This gear passes a servo's torque to its output wheel. It turns on a fixed 1.5 mm pin. Heights are in mm from its lower face, which rests on another gear's end.

- Driven by a 9-tooth steel pinion, module 0.3, shift +0.45, centres 6.0, teeth from 2.3 to 5.65; reduction 10:3. Below 2.3 that neighbour is 6.9 across.
- Drives a brass wheel on the opposite side: 29 teeth, module 0.4, shift +0.25, 12.6 over the tips, centres 7.85, from 0 to 3.6, rising 0.15 at times. Reduction 29:9.
- Above that wheel its hub is 5.6 across up to 5.8, with a fixed bush above.
- A fixed boss, 4 across, surrounds the pin and comes down to 4.9. Float is 0.15.
- At stall it carries 150 mN m.
- Greased; up to 215 rpm.

Quantity: 200,000 a year.

Two meshes at different heights fix the order: the pinion below, the wheel above. The pinion has nine teeth of module 0.4 and is 3.95 mm long, so it covers the brass wheel even when that rises. It pushes with 440 mN m / 5.8 mm = 76 N. A shift of +0.45 thickens its roots and leaves 0.72 mm of steel over the bore.

The wheel has 30 teeth of module 0.3 on a 1.5 mm face. It takes 150 / 4.5 = 33 N, or about 215 MPa at the roots, which calls for hardened steel. Its 9.63 mm diameter passes the output's hub by 0.23 mm.

A recess, 4.6 mm wide and 0.7 mm deep, lets the fixed boss reach in and hold the pin close to the load. The 0.8 mm web under it is the face the boss keeps down. Moulding from powder forms the recess and both rows of teeth at once; only the 1.52 mm bore is reamed.

The model, in FreeCAD:

```python
"""Third gear. Pinion and wheel in one. The wheel is recessed for the fixed boss. stock is what the bore's diameter leaves for the reamer; at 0 the bore is drawn finished."""

import math

import FreeCAD as App
import Part
from FreeCAD import Vector

DECK_Z = 18
LEAD_IN = 0.3
MIDDLE_BOSS_D = 4
RUN, END_FLOAT = 0.2, 0.15  # least gap between a wheel and what it passes, and each gear's axial play
GAP = RUN + END_FLOAT  # above a wheel, so that RUN is left when it floats up
STAGE_3 = (0.3, 9, 30, 0.45, 0.05, 0.012)  # steel on steel; 35 N at stall, 215 MPa at the wheel's roots
STAGE_4 = (0.4, 9, 29, 0.45, 0.25, 0.012)  # steel on brass; 81 N at stall, 125 MPa at the wheel's roots
PRESSURE_ANGLE = 20
WHEEL_1_T, WHEEL_2_T, WHEEL_3_T, WHEEL_4_T, WEB_T = 1, 0.9, 1.5, 3.6, 0.8  # faces, and the third wheel's web under its recess
WHEEL_1_Z = DECK_Z + RUN
WHEEL_2_Z = WHEEL_1_Z + WHEEL_1_T + GAP
WHEEL_4_Z = PINION_3_Z = WHEEL_2_Z + WHEEL_2_T + GAP
WHEEL_3_Z = WHEEL_4_Z + WHEEL_4_T + GAP
GATE_R, GATE_D, GATE_DIMPLE = 3.4, 0.6, (1.2, 0.15)  # each moulded gear has three sunk gates
RUNNING, BREAK = 0.02, 0.1  # play of the gears on their pins, of journal and motor nose; edge break
MIDDLE_PIN_D = 1.5
WHEEL_3_TOP = WHEEL_3_Z + WHEEL_3_T
MIDDLE_BORE = MIDDLE_PIN_D + RUNNING
WEB_3_TOP = WHEEL_3_Z + WEB_T


def pinion_of(stage):
    return stage[0], stage[1], stage[3], stage[5]


def wheel_of(stage):
    return stage[0], stage[2], stage[4], stage[5]


def tip_d(gear):
    """Pinions are topped by a tenth of the module, which keeps a land on their teeth."""
    module, teeth, shift, _ = gear
    return round(module * (teeth + 2 + 2 * shift - 0.2 * (teeth < 17)), 2)


def polar(radius, angle, z=0):
    return Vector(radius * math.cos(angle), radius * math.sin(angle), z)


def gear_outline(gear):
    """Involute teeth, the first on +X; each flank is an arc through three of its points."""
    module, teeth, shift, thinning = gear
    alpha = math.radians(PRESSURE_ANGLE)
    pitch = module * teeth / 2
    base, root, tip = pitch * math.cos(alpha), pitch - module * (1.25 - shift), tip_d(gear) / 2
    start = max(base, root)

    def half(radius):
        roll = math.acos(min(base / radius, 1))
        thickness = module * (math.pi / 2 + 2 * shift * math.tan(alpha)) - thinning
        return thickness / (2 * pitch) + math.tan(alpha) - alpha - math.tan(roll) + roll

    step = 2 * math.pi / teeth
    flank = (start, (start + tip) / 2, tip)
    edges = []
    for k in range(teeth):
        a = k * step
        if root < start:
            edges.append(Part.LineSegment(polar(root, a - half(start)), polar(start, a - half(start))).toShape())
        edges.append(Part.Arc(*[polar(r, a - half(r)) for r in flank]).toShape())
        edges.append(Part.Arc(*[polar(tip, a + b) for b in (-half(tip), 0, half(tip))]).toShape())
        edges.append(Part.Arc(*[polar(r, a + half(r)) for r in reversed(flank)]).toShape())
        if root < start:
            edges.append(Part.LineSegment(polar(start, a + half(start)), polar(root, a + half(start))).toShape())
        edges.append(Part.Arc(*[polar(root, a + b) for b in (half(start), step / 2, step - half(start))]).toShape())
    return Part.Face(Part.Wire(edges))


def turned(points):
    """Radius and height of a turned shape, revolved about Z."""
    corners = [Vector(r, 0, z) for r, z in points]
    face = Part.Face(Part.makePolygon(corners + corners[:1]))
    return face.revolve(Vector(0, 0, 0), Vector(0, 0, 1), 360)


def bore(d, length):
    """A through hole along +Z with both its edges broken."""
    return turned([(0, 0), (d / 2 + BREAK, 0), (d / 2, BREAK), (d / 2, length - BREAK), (d / 2 + BREAK, length), (0, length)])


def dimple(d, depth, pip_d):
    """The hollow round a pin gate, below z = 0, with the gate's pip left in it."""
    return turned([(pip_d / 2, 0), (pip_d / 2, -depth), (d / 2 - depth, -depth), (d / 2, 0)])


stock = 0.0

pinion = gear_outline(pinion_of(STAGE_4)).extrude(Vector(0, 0, WHEEL_3_Z - PINION_3_Z))
wheel = gear_outline(wheel_of(STAGE_3)).extrude(Vector(0, 0, WHEEL_3_T))
wheel.translate(Vector(0, 0, WHEEL_3_Z - PINION_3_Z))
gear = pinion.fuse(wheel).removeSplitter()

floor = WEB_3_TOP - PINION_3_Z
recess = Part.makeCylinder(MIDDLE_BOSS_D / 2 + LEAD_IN, WHEEL_3_T, Vector(0, 0, floor))
recess = recess.makeFillet(RUN, [e for e in recess.Edges if abs(e.CenterOfMass.z - floor) < 1e-4])
gear = gear.cut(recess)
gear = gear.cut(bore(MIDDLE_BORE - stock, floor))
for k in range(3):
    gate = dimple(*GATE_DIMPLE, GATE_D)
    gear = gear.cut(gate.translated(polar(GATE_R, k * 2 * math.pi / 3, WHEEL_3_TOP - PINION_3_Z)))

result = gear
Part.show(result)
```
